Six of these in each toy make its legs walk: 1.8 million a year. Datum: the crank's axis and the outer face of the gearbox plate, outward positive, in mm.

The plate is 1.2 thick with a 2.1 bore. A cover lies from 1.9 to 3.1, with a 7.3 bore. A pinion of nine teeth, module 0.4, 20°, shifted out by 0.3 module, turns 6.6 away with its face from 0.15 to 1.75. The crank must run at three eighths of its speed.

The leg's inner end is a 2.3 ball. It has to be carried round on a radius of 1.5, its centre 2.3 from the plate, while the leg leans from the crank's axis: 15° on a stub that tapers to 1.4 for the middle pair, 12° on one that tapers to 1.8 for the other four. For assembly, a pin through a 0.9 hole in the plate must also pass through the crank, at a radius of 2.25, opposite the ball. One held leg can draw 7.4 mN m. Plate and cover are nylon.

Nine teeth at three eighths of the speed gives 24 teeth, shifted inward to keep the 6.6 mm centres. At 7.4 mN m a tooth carries 1.5 N. At the tip, 0.9 mm above a root 0.54 mm thick, that makes 6 × 1.5 × 0.9 / (1.6 × 0.54²), about 17 MPa over the 1.6 mm face, which acetal takes: it yields near 60 MPa.

The ball's socket is 2.38 mm across and flares to 3.0 mm at its mouth, so the leaning stub stays clear. To surround that mouth the outer journal is 7.2 mm in diameter. It runs in the cover, and a 2 mm axle runs in the plate, so the gear is held on both sides of its teeth.

A solid journal would sink as it cooled. It is therefore hollowed round the socket, leaving walls of 0.6 to 1.0 mm, except on the socket's two flanks: there the hollow's rounded ends stop short, and the acetal is about 2 mm thick. The journal may sink there by a few hundredths, which only adds to its 0.1 mm play in the cover. The timing hole goes through the floor of that hollow, opposite the socket. It is 0.9 mm across, like the plate's, so the pin should be 0.85 mm. Gear, crank and both journals are one moulding.

The model, in FreeCAD:

```python
"""Crank gear. z = 0 on the gear's inner face, 0.15 outward of the plate's outer face. PLATE_IN, PLATE_OUT, GEAR_X, COVER_X and SOCKET_X count from the toy's middle plane. The socket lies on +x, under a tooth, and the timing hole opposite."""

import math
import FreeCAD as App
import Part
from FreeCAD import Vector

THIN = 1.2
COARSE = 0.4
PRESSURE, SHIFT, BACKLASH = 20, 0.3, 0.2  # pinions are shifted out and wheels in; both in modules
CRANK_TEETH = 24
FACE = 1.6
PLAY = 0.15  # at thrust faces
PLATE_IN = 3.2
PLATE_OUT = PLATE_IN + THIN
GEAR_X = PLATE_OUT + PLAY
COVER_X = GEAR_X + FACE + PLAY
AXLE_D = 2
JOURNAL_D = 7.2
THROW, SOCKET_X, SOCKET_PLAY, SOCKET_MOUTH_D = 1.5, 6.7, 0.08, 3
TIMING_R, TIMING_D = 2.25, 0.9
TIP_BALL_D = 2.3


def polar(r, angle):
    return Vector(r * math.cos(math.radians(angle)), r * math.sin(math.radians(angle)), 0)


def involute(angle):
    return math.tan(angle) - angle


def spur(module, teeth, shift):
    """A full-depth involute gear's outline, with a tooth on +x. A quarter of the backlash comes off a pinion, the rest off its wheel."""
    pitch, angle = module * teeth / 2, math.radians(PRESSURE)
    base, root = pitch * math.cos(angle), pitch - module * (1.25 - shift)
    tip, thinning = pitch + module * (1 + shift), BACKLASH * (0.25 if shift > 0 else 0.75)

    def half(r):
        a = math.acos(min(base / r, 1))
        return math.degrees((math.pi / 2 + 2 * shift * math.tan(angle) - thinning) / teeth + involute(angle) - involute(a))

    start = max(base, root + 0.05)
    flank = [start, (start + tip) / 2, tip]
    edges = []
    for k in range(teeth):
        at, step = 360 * k / teeth, 360 / teeth
        rise = [polar(r, at - half(r)) for r in flank]
        fall = [polar(r, at + half(r)) for r in reversed(flank)]
        edges.append(Part.Arc(*rise).toShape())
        edges.append(Part.LineSegment(rise[-1], fall[0]).toShape())
        edges.append(Part.Arc(*fall).toShape())
        gap = [fall[-1], polar(root, at + half(start)), polar(root, at + step - half(start)), polar(start, at + step - half(start))]
        edges += [Part.LineSegment(a, b).toShape() for a, b in zip(gap, gap[1:])]
    return Part.Face(Part.Wire(edges))


def crescent(rim, wall, radius, z):
    """The room inside the rim and outside the socket's wall, with rounded tips."""
    inner, outer = rim - radius, wall + radius
    x = (inner**2 - outer**2 + THROW**2) / (2 * THROW)
    middle = Vector(x, math.sqrt(inner**2 - x**2), z)
    to_rim = Vector(middle.x, middle.y, 0) * (1 / inner)
    to_wall = Vector(THROW - middle.x, -middle.y, 0) * (1 / outer)
    on_rim = middle + to_rim * radius
    on_wall = middle + to_wall * radius
    on_tip = middle + (to_rim + to_wall).normalize() * radius

    def across(p):
        return Vector(p.x, -p.y, p.z)

    arcs = [
        Part.Arc(on_rim, Vector(-rim, 0, z), across(on_rim)),
        Part.Arc(across(on_rim), across(on_tip), across(on_wall)),
        Part.Arc(across(on_wall), Vector(THROW - wall, 0, z), on_wall),
        Part.Arc(on_wall, on_tip, on_rim),
    ]
    return Part.Face(Part.Wire([arc.toShape() for arc in arcs]))


centre, socket = SOCKET_X - GEAR_X, (TIP_BALL_D + SOCKET_PLAY) / 2
floor, top = centre - socket - 0.1, COVER_X + THIN + PLAY - GEAR_X
bottom = -(THIN + PLAY)

crank = spur(COARSE, CRANK_TEETH, -SHIFT).extrude(Vector(0, 0, FACE))
crank = crank.fuse(Part.makeCylinder(JOURNAL_D / 2, top))
crank = crank.fuse(Part.makeCylinder(AXLE_D / 2, -bottom, Vector(0, 0, bottom))).removeSplitter()
ends = [e for e in crank.Edges if min(abs(e.CenterOfMass.z - bottom), abs(e.CenterOfMass.z - top)) < 1e-4]
crank = crank.makeChamfer(0.15, ends)

crank = crank.cut(Part.makeCylinder(socket, top, Vector(THROW, 0, floor)))
mouth = top - centre - 0.25
crank = crank.cut(Part.makeCone(socket, SOCKET_MOUTH_D / 2, mouth, Vector(THROW, 0, top - mouth)))
hollow = crescent(JOURNAL_D / 2 - 0.8, SOCKET_MOUTH_D / 2 + 0.7, 0.55, floor)
crank = crank.cut(hollow.extrude(Vector(0, 0, top - floor)))
crank = crank.cut(Part.makeCylinder(TIMING_D / 2, floor, Vector(-TIMING_R, 0, 0)))

result = crank.removeSplitter()
Part.show(result)
```
